Each side of an unmanned helicopter's centre truss needs a rear member between two parallel rails, 25 mm wide, whose facing sides lie 681 mm apart in the plane of that side. Its axis meets the lower rail's face 363 mm aft of the mast and the upper rail's face 237 mm aft; flat gussets lie across the joints on the outboard side, flush with the rails. A 25 mm round strut from the tail boom pushes forward on its rear face with up to 5 kN, 244 mm above the lower rail's face, and the member must carry this alone although a brace meets its front there; on the port side a 22 mm strut and a 25 mm square arm also join the rear face, at 210 and 376 mm. It works outdoors, and 20 are needed a year.

The strut's push decides the section. Taken as a beam resting on the two rails, the post sees 5 kN × 244 × 437 / 681 = 0.78 kN m.

A 25 mm square tube with a 2 mm wall would reach about 640 MPa, far past the 355 MPa of S355. I keep 25 mm across the truss, so that the gussets lie flush, and make the tube 45 mm deep fore and aft. With the same wall the stress falls to about 270 MPa. The 25 mm rear face is about as wide as the round strut.

The post is sawn from stock rectangular tube, 692 mm long on its axis, then welded in and painted. Both ends are cut at 10.4° and are parallel, because the rails are. One piece therefore serves port and starboard, and the saw keeps one setting.

The model, in CadQuery:

```python
"""Rear post, lying along X: the origin is where its axis meets the lower rail's face, X runs up the post, Y forward and, on the port side, Z outboard."""

import math
import cadquery as cq

BAR = 25
FLOOR_Z, LEAN, TOP_Z = 500, 10, 1195
TOP_V = (TOP_Z - FLOOR_Z) / math.cos(math.radians(LEAN))
REAR_POST_U = (365, 235)
REAR_POST_DEEP = 45
WALL = 2
R = 1.5 * WALL

slope = (REAR_POST_U[0] - REAR_POST_U[1]) / TOP_V  # tangent of the mitre at both ends
length = (TOP_V - BAR) * math.hypot(1, slope)  # along the axis, between the rails' faces
spare = 80


def bar(w, h, r):
    """A rounded bar along X, longer than the post by spare at each end."""
    return (
        cq.Workplane("YZ", origin=(-spare, 0, 0))
        .rect(w, h)
        .extrude(length + 2 * spare)
        .edges("|X")
        .fillet(r)
    )


stock = bar(REAR_POST_DEEP, BAR, R).cut(
    bar(REAR_POST_DEEP - 2 * WALL, BAR - 2 * WALL, R - WALL)
)

# The space between the two mitres
y = REAR_POST_DEEP
between = (
    cq.Workplane("XY")
    .polyline([
        (-y * slope, -y),
        (length - y * slope, -y),
        (length + y * slope, y),
        (y * slope, y),
    ])
    .close()
    .extrude(BAR, both=True)
)

result = stock.intersect(between)
```
